- Carries the force coil of a balance and hangs it from the lever into a ring-shaped magnet gap.
- All depths are measured down from the lever's underside, on the coil's axis.
- Lever: a shoulder screw comes through it, with 1 mm of 4 mm shoulder below the lever and then 4 mm of M3 thread.
- Winding: 770 turns of 0.08 mm wire, 0.095 mm over its enamel. It gives off about 26 mW and pulls with up to 0.23 N.
- Magnet: the inner pole is 20 mm across, from 6 to 10.6 mm deep. The outer pot has a bore of 26 mm, a rim at 6 mm and a free depth to 17.4 mm.
- The coil moves 0.3 mm up and down and must not touch. Its force should hardly change over that travel.
- The magnet must not attract the former itself.
- Room temperature is 10 to 30 °C, and the yearly number 3,000.

Only 3 mm lies between pole and pot, and the former has to share it with the wire. I turn it from aluminium: the magnet doesn't attract it, it leads the coil's heat away, and a wall of 0.8 mm can be cut true to the axis. The wire's enamel insulates it from the metal.

The bore is 21 mm and the flanges are 25 mm across, so 0.5 mm stays free on either side. The groove is 1.2 mm deep and 6.5 mm long. It has room for 12 layers of 68 turns, 816 in all, against the 770 needed.

The winding lies from 4.5 to 11 mm deep. It reaches past the pole by 1.5 mm above and 0.4 mm below, so the pole still faces wire over its full height when the lever moves.

A 1 mm disc joins the ring to an 8 mm neck, which spaces it from the lever. A 4.02 mm pilot in the neck's top fits the screw's shoulder and centres the coil.

CAD program (CadQuery, mm):

```python
"""Coil former, lever end up. Z = 0 is the winding's lower end, 11 mm below the lever's underside.

LEVER_Z and COIL_Z are heights above the underside of the weighing cell.
"""

import cadquery as cq

FITTED = 4
FIT = 0.02
LEVER_Z = 37
COIL_Z = 26
COIL_H = 6.5
COIL_D = 25
COIL_BORE = 22.6
FORMER_BORE = 21
PILOT_H = 1.5


def make_coil():
    """770 turns in 0.35 T give 20 N/A: the empty pan takes 0.7 mA, and 220 g on it 11.5 mA."""
    return cq.Workplane("XY").circle(COIL_D / 2).circle(COIL_BORE / 2).extrude(COIL_H)


former = (
    cq.Workplane("XY", origin=(0, 0, -1))
    .circle(COIL_D / 2)
    .extrude(COIL_H + 2)
    .faces(">Z")
    .workplane()
    .circle(8 / 2)
    .extrude(LEVER_Z - COIL_Z - (COIL_H + 1))
    .faces("<Z")
    .workplane()
    .hole(FORMER_BORE, COIL_H + 1)
    .faces(">Z")
    .workplane()
    .cboreHole(3, FITTED + FIT, PILOT_H)
    .cut(make_coil())
)

result = former
```
